- Job: bottom of a small rover's body. It joins the side walls and fixes the gear blocks that link left and right wheel arms.
- Datum: middle of the underside; x across, y aft, mm.
- Side walls: M2.5 threads at (±93, ±80), (±93, ±137). The belly is 200 wide; end walls rest on it out to y ±160.
- Gear blocks: M4 at (±34.5, ±16), (±16, 30), (±16, −38); 3 mm dowels at (±34.5, ±7), (±7, 30), (±7, −38).
- Arm supports: M3 at (±70, ±22), (±81, ±22); dowels at (±76, ±12).
- Drill: M4 at (±21, 59), (0, 77); a 15 mm guide passes at (−13, 70), a 7 mm hexagon nut at (14, 70).
- M5 bolts: (±77, −70), (±77, −124), (±53, 62), (±53, 145).
- Instruments: 5 kg on M3 threads at (±66, 115), (±77, 115), (±80, 148).
- Five a year.

The gear blocks must keep their distances, so one flat plate locates them all. I mill it from 6061 in one set-up. The twelve 3 mm dowel holes are drilled and reamed in a jig together with the parts they locate, and the screws only clamp.

Thickness is 3 mm. If a 100 mm wide strip carries the 49 N of instruments midway between the wall screws, 186 mm apart, the stress is 49 × 186 / 4 / 150 = 15 MPa. That leaves plenty for jolts.

The plate is 197.4 x 320 mm, just inside the leaning walls' outer faces, with square edges that need no bevel cut. Screw holes are medium clearance: 2.9, 3.4, 4.5 and 5.5 mm. The six instrument points are 4.2 mm holes for pressed-in M3 nuts, since 3 mm of aluminium gives a short thread that would soon strip. The drill's guide gets 15.5 mm and the nut 12 mm, so neither touches the plate.

The model, in CadQuery:

```python
"""Floor."""

from math import radians, tan
import cadquery as cq

BELLY_X = 100
END_Y = 158
LEAN = 20
FLOOR = 3
CLEAR = {2: 2.4, 2.5: 2.9, 3: 3.4, 4: 4.5, 5: 5.5}  # ISO 273 medium holes


def pairs(*points):
    """Each point and its twin across x = 0."""
    return [(side * x, *rest) for x, *rest in points for side in ((1, -1) if x else (1,))]


def fours(*points):
    return pairs(*((x, side * y) for x, y in points for side in (1, -1)))


FLOOR_EDGE_SCREWS = fours((93, 137), (93, 80))
STRAP_ROWS = (-70, -124)
STRAP_BOLT_X = 77
STRAP_BOLTS, POSTS = pairs(*((STRAP_BOLT_X, y) for y in STRAP_ROWS)), pairs((53, 62), (53, 145))
PAYLOAD_SCREWS = pairs((66, 115), (77, 115), (80, 148))
BOSS_X = (60, 108)
INNER_BEARING_X = 29.5
BLOCK = 10
BLOCK_SCREW = 16
BLOCK_DOWEL = 7
DOWEL = 3
IDLER_Y = 30
IDLER_AFT = 22
IDLER_BLOCK = 16
SUPPORT_SCREWS = pairs((22, 10), (22, 21))
SUPPORT_DOWELS = pairs((12, 16))
DRILL_Y = 70
AUGER = (-13, 0)
FEED = (14, 0)
FOOT_SCREWS = pairs((21, -11), (0, 7))


def half_width(z):
    return BELLY_X - z * tan(radians(LEAN))


def floor_fixings():
    """Where blocks and supports meet the floor: M4 screws, M3 screws and dowels."""
    on_blocks = lambda off: fours((INNER_BEARING_X + BLOCK / 2, off)) + pairs((off, IDLER_AFT + IDLER_BLOCK / 2), (off, -IDLER_Y - IDLER_BLOCK / 2))
    on_support = lambda points: pairs(*((BOSS_X[0] + out, y) for y, out in points))
    return on_blocks(BLOCK_SCREW), on_support(SUPPORT_SCREWS), on_support(SUPPORT_DOWELS) + on_blocks(BLOCK_DOWEL)


def make_floor():
    m4, m3, dowels = floor_fixings()
    drill = lambda points: [(x, DRILL_Y + y) for x, y in points]
    floor = (
        cq.Workplane("XY")
        .box(2 * (half_width(FLOOR) - 0.2), 2 * (END_Y + 2), FLOOR, centered=(True, True, False))
        .edges("|Z")
        .fillet(1)
    )
    for diameter, points in (
        (CLEAR[2.5], FLOOR_EDGE_SCREWS),
        (CLEAR[3], m3),
        (CLEAR[4], m4 + drill(FOOT_SCREWS)),
        (CLEAR[5], STRAP_BOLTS + POSTS),
        (DOWEL, dowels),
        (CLINCH_HOLE[3], PAYLOAD_SCREWS),
        (AUGER_BUSH + 0.5, drill([AUGER])),
        (BUSH_D, drill([FEED])),
    ):
        floor = floor.faces(">Z").workplane(origin=(0, 0, 0)).pushPoints(points).hole(diameter)
    return floor


BUSH_D = 12
AUGER_BUSH = 15
CLINCH_HOLE = {3: 4.2, 5: 6.4}

result = make_floor()
```
